Rotors hovering at 63 turns a second shake a drone's lidar. The lidar and its carrier, about 3 kg together and 3.8 kg with heavier sensors, hang on four M4 bolts through 11 mm holes in a 3 mm plate, and we want them to float at about 20 Hz. Each bolt wears a sleeve, 7 mm outside and 11 mm long, between two 16 mm washers, with the plate midway; one soft piece goes in from each side of the plate, both alike. A block on the plate stands 9 mm from the hole's axis. Service is outdoors, 0 to 40 °C, and 480 pieces are needed a year.

For 3 kg at 20 Hz the suspension needs 3 x (2π x 20)² = 47 N/mm, or about 12 N/mm at each bolt. That is very soft for so small a piece, so I choose silicone gel of about 5 Shore A, which also changes little between 0 and 40 °C. The final hardness will be set by a shake test.

Washers 11 mm apart and a 3 mm plate leave 4 mm each side, and the flange fills exactly that, so the gel carries load but no standing squeeze. It is 17 mm across at the plate, clear of the block, and tapers to the washer's 16 mm.

An 11 mm neck, 1.5 mm long, reaches half way through the plate and meets its partner, so metal never touches the sleeve. The bore is 7 mm.

It is pressed in a two-part mould that parts under the flange.

The part in FreeCAD (millimetres):

```python
"""Isolator. Silicone gel of about 5 Shore A: the lidar hangs at some 20 Hz, a third of the rotors' speed."""

import FreeCAD as App
import Part
from FreeCAD import Vector

MOUNT_T = 3
ISOLATOR_D = 17
ISOLATOR_T = 4
ISOLATOR_NECK = 11
ISOLATOR_BORE = 7


def turned(profile):
    """Revolves (diameter, z) points about Z."""
    points = [Vector(d / 2, 0, z) for d, z in profile]
    face = Part.Face(Part.makePolygon(points + points[:1]))
    return face.revolve(Vector(0, 0, 0), Vector(0, 0, 1), 360)


neck = MOUNT_T / 2
bush = turned([(ISOLATOR_BORE, -neck), (ISOLATOR_NECK, -neck), (ISOLATOR_NECK, 0), (ISOLATOR_D, 0), (ISOLATOR_D - 1, ISOLATOR_T), (ISOLATOR_BORE, ISOLATOR_T)])

result = bush
Part.show(result)
```
